- Front of an RJ45 keystone jack: guides and latches the plug, and hooks into the plate. 2 million a year.
- Datum in mm: face y = 0, centre x = 0, underside z = 0.
- Plug (IEC 60603-7): room 11.9 x 6.8 from z = 4; latch widths 6.3 and 4.06; catches end at y = 2.4, body stops 6 or more behind them.
- Plate: 1.5 thick, front at y = 8.2, opening 14.8 wide, lower edge at z = 0. Face 14.5 x 16.
- Cover, pushed on from above: bar with rear face at y = 3.75, z 16.1 to 17.7; side walls down to z = 12 from y = 6.7 back, and to z = 8 behind the legs; two legs, inner faces x = ±7.9 at z = 12, drafted to ±7.98 at the groove, y 12.75 to 14.9 at the foot and to 15.4 at z = 8, grooved 0.47 deep at z 3.2 to 4.7.
- Circuit board, held in the cover: tongue 11.2 wide, z 14.4 to 16, front edge at y = 5.3.
- Contact block, from the rear: tongues 1.2 high at z = 10.2, 13 across, y 11 to 16.9.
- Eight springs, 0.46 wide, pitch 1.02: tips at y = 9.4, z = 9; bows reach y = 1.7, z = 13.8.
- Plug pull 50 N; -10 to 60 °C; V-0.

The plug's catches face the rear, so no single core can form them. I mould the nose in PC-ABS V0 with cores from front and rear that meet at y = 2.4. The windows behind flare 3 degrees a side, so the cores shut without rubbing.

Each catch is rooted over 6.2 mm², so its 25 N gives 4 MPa in shear. The port's back wall stands at y = 8.6, 6.2 behind the catches. It carries the comb: lanes 0.6 wide, with mouths of 0.8 that lead the springs in.

A lug 1.3 high ends at y = 8.2 and the shoulders start at 10.1, which leaves 1.9 for the 1.5 sheet. The lug's sloped front helps it through the opening.

Two pegs stand 0.05 behind the cover's bar. A tooth on each side projects 0.5, of which 0.42 engages the leg's groove, with a ramp on top and a flat underside, so the cover pushes on and stays. Tapered grooves take the contact block's tongues.

The part in CadQuery (millimetres):

```python
"""Nose."""

from math import cos, radians, sin, tan
import cadquery as cq

draft_angle, shut_angle = 0.5, 3  # of walls, and of edges along which the halves of a mould shut on each other
lean = tan(radians(draft_angle))
wall, gap, fit, edge_r = 1.2, 0.1, 0.05, 0.3
face_w, face_h, body_w = 14.5, 16, 19.1
lug_w, lug_h, lug_front, lug_y = 11.4, 1.3, 5, 8.2
shoulder_y, shoulder_bevel, body_y = 10.1, 1.1, 12.6
seam_y = 6.6
seam_z = 11.9
port_w, port_h, port_z = 11.9, 6.8, 4
catch_y, stop_y = 2.4, 8.6
latch_slots = [(6.3, 2.5), (4.06, 1.05)]
relief_w, relief_h = 12.4, 3.9  # 12.8 would leave too thin a wall
pin_pitch = 1.02
pin_x = [(i - 3.5) * pin_pitch for i in range(8)]
title_w, title_h, title_z, title_depth = 12, 3.1, 13.7, 0.3
witness_y, witness_low, witness_top, witness_depth = 2.2, 7.2, 15.4, 0.05
deck_y, peg_x, peg_w, peg_top = 5, 3, 1.4, 18.3
wing_y, wing_low, wing_top = 16.9, 0.2, 7.9
front_wall, back_y, window_z = 1.5, 10.4, 5.5
rail_x, lane_w, lane_mouth, comb_h = 4.2, 0.6, 0.8, 0.85  # rails over the plug, and the springs' comb, whose teeth wouldn't fill if higher
guide_x, groove_x, groove_z, groove_h = 5.3, 6.5, 10.2, 1.2  # two tapered grooves seat the contact carrier
core_x, core_z, core_w, core_h = 5.3, 1.95, 1.5, 1.5  # coring beside the latch slots
bar_back = 3.7
leg_x, leg_z, leg_tip, leg_root = 7.9, 1.8, 14.9, 15.4
tooth_z, tooth_h, barb, barb_land = 3.2, 1.4, 0.5, 0.3  # snap of each leg
spring_t = 0.4
bend_r = 1
bow_z = 12.6
spring_slope = 20
spring_leg = 7.3
comb_z = bow_z - (bend_r + spring_t / 2) * cos(radians(spring_slope)) - spring_leg * sin(radians(spring_slope))
carrier_y = 11


def outline(plane, origin, *points):
    return cq.Workplane(plane, origin=origin).polyline(points).close()


def symmetric(plane, origin, *half):
    """An outline from its right half."""
    return outline(plane, origin, *half, *[(-x, y) for x, y in reversed(half)])


def tapered(width, front, *side):
    """A prism from its side view, whose flanks flare at the shut-off angle from the front to the rear."""
    flare = (back_y - front) * tan(radians(shut_angle))
    plan = symmetric("XY", (0, 0, 0), (width / 2, front), (width / 2 + flare, back_y)).extrude(face_h)
    return outline("YZ", (0, 0, 0), *side).extrude(width, both=True).intersect(plan)


def port_room():
    """What the plug's body slides into; the standard's sizes hold at the stop, and the draft opens from there."""
    middle = (0, 0, port_z + port_h / 2)
    spread = 2 * stop_y * lean
    room = cq.Workplane("ZX", origin=middle).rect(port_h + spread, port_w + spread).extrude(stop_y, taper=draft_angle)
    # side reliefs
    reliefs = symmetric("XY", middle, (relief_w / 2, 0), (relief_w / 2 - 1.5 * gap, stop_y)).extrude(relief_h / 2, both=True)
    return room.union(reliefs)


def port_windows():
    """Rooms for the plug's latch, under the port, and for the springs, between the rails over it."""
    # Both flare to the rear, so that the mould's cores shut on each other without rubbing
    floor, ceiling = latch_slots[1][1], port_z + port_h
    latch = tapered(latch_slots[0][0], catch_y,
                    (catch_y, floor), (back_y, floor - (back_y - catch_y) * lean), (back_y, window_z + gap), (stop_y, window_z), (catch_y, port_z))
    springs = tapered(2 * rail_x, front_wall,
                      (front_wall, ceiling), (back_y, ceiling - 0.5), (back_y, seam_z + gap), (front_wall, seam_z + gap))
    return [latch, springs]


def slideway():
    """The wedge that the carrier's tongues fill in the nose's grooves."""
    return (
        cq.Workplane("XZ", origin=(0, wing_y, groove_z))
        .rect(2 * groove_x, groove_h)
        .extrude(wing_y - carrier_y, taper=draft_angle)
    )


half = port_w / 2
inner = leg_x - wall - gap

# Right half of the body
nose = (
    outline("YZ", (0, 0, 0),
            (0, 0), (lug_y, -lug_y * lean), (body_y, 0), (body_y, seam_z - (body_y - seam_y) * lean), (seam_y, seam_z),
            (seam_y, face_h), (deck_y, face_h + deck_y * lean), (0, face_h))
    .extrude(face_w / 2)
    .faces("<Y").edges("not <X").fillet(edge_r)
)
# Shallow step in the side
nose = nose.cut(
    outline("YZ", (face_w / 2, 0, 0),
            (lug_y, -1), (body_y, -1), (body_y, witness_top), (witness_y, witness_top), (witness_y, witness_low), (lug_y, witness_low))
    .extrude(-witness_depth)
)
# Shoulder and wing, with the slot and tooth for the housing's leg
nose = nose.union(
    outline("YZ", (inner, 0, 0),
            (shoulder_y, wing_low + shoulder_bevel), (shoulder_y + shoulder_bevel, wing_low), (wing_y, wing_low), (wing_y, wing_top),
            (body_y, wing_top), (body_y, seam_z), (shoulder_y, seam_z))
    .extrude(body_w / 2 - inner)
)
nose = nose.faces(">X").edges("<Y").fillet(edge_r)
nose = nose.cut(
    outline("YZ", (leg_x, 0, 0),
            (body_y + gap, leg_z - 0.5), (leg_tip, leg_z - 0.5), (leg_root + fit, wing_top), (body_y, wing_top))
    .extrude(2 * wall)
)
nose = nose.union(
    outline("XZ", (0, leg_tip, 0),
            (leg_x, tooth_z), (leg_x + barb, tooth_z), (leg_x + barb, tooth_z + barb_land), (leg_x, tooth_z + tooth_h))
    .extrude(leg_tip - body_y)
)
# Peg that stands behind the housing's front bar
nose = nose.union(
    outline("YZ", (peg_x, 0, 0),
            (bar_back + gap, face_h), (deck_y, face_h), (deck_y, peg_top), (bar_back + 0.5, peg_top), (bar_back + gap, peg_top - 0.5))
    .extrude(peg_w / 2, both=True)
)
nose = nose.mirror("YZ", union=True)
# Fixed lug
nose = nose.union(
    outline("YZ", (0, 0, 0), (lug_front, 0), (lug_y - 0.6, -lug_h), (lug_y, -lug_h), (lug_y, 0))
    .extrude(lug_w / 2, both=True)
)
# Title panel, port, and the latch slots that leave the plug's two catches
nose = nose.cut(cq.Workplane("XZ", origin=(0, 0, title_z)).rect(title_w, title_h).extrude(-title_depth))
nose = nose.cut(port_room())
for width, floor in latch_slots:
    nose = nose.cut(symmetric("XZ", (0, 0, 0), (width / 2, floor), (width / 2, window_z)).extrude(-catch_y))
# Rooms that open to the rear: plug latch, spring chamber, coring
for window in port_windows():
    nose = nose.cut(window)
spread = 2 * (wing_y - catch_y) * lean
chamber_h = face_h - wall - seam_z
nose = nose.cut(
    cq.Workplane("XZ", origin=(0, wing_y, seam_z + chamber_h / 2))
    .rect(port_w + spread, chamber_h + spread)
    .extrude(wing_y - front_wall, taper=draft_angle)
)
for x in (-core_x, core_x):
    nose = nose.cut(
        cq.Workplane("XZ", origin=(x, wing_y, core_z))
        .rect(core_w + spread, core_h + spread)
        .extrude(wing_y - front_wall, taper=draft_angle)
    )
nose = nose.cut(symmetric("XY", (0, 0, face_h - 2 * wall), (half, deck_y), (half, seam_y)).extrude(3 * wall))
nose = nose.cut(
    symmetric("XY", (0, 0, -lug_h), (half, back_y), (half + gap, body_y), (inner, body_y), (inner + gap, wing_y))
    .extrude(face_h)
)
# Guides for the contact carrier
guide = (
    outline("ZX", (0, back_y, 0),
            (wing_top + 0.5, guide_x), (seam_z - fit, guide_x), (seam_z - fit, leg_x - gap), (wing_top - 0.5, leg_x - gap), (wing_top - 0.5, inner + gap))
    .extrude(wing_y - back_y, taper=draft_angle)
)
nose = nose.union(guide).union(guide.mirror("YZ"))
nose = nose.cut(slideway())
# Comb in the plug's stop wall: its teeth are pointed, and lead each spring into its lane
lane = (
    symmetric("XZ", (0, stop_y, comb_z), (lane_w / 2, 0), (lane_w / 2, comb_h / 2), (lane_mouth / 2, comb_h))
    .extrude(stop_y - back_y)
)
comb = (
    symmetric("XZ", (0, stop_y, 0), (pin_x[-1] + lane_mouth / 2, comb_z + comb_h), (rail_x + gap, seam_z))
    .extrude(stop_y - back_y)
)
for x in pin_x:
    comb = comb.union(lane.translate((x, 0, 0)))
nose = nose.cut(comb)

result = nose
```
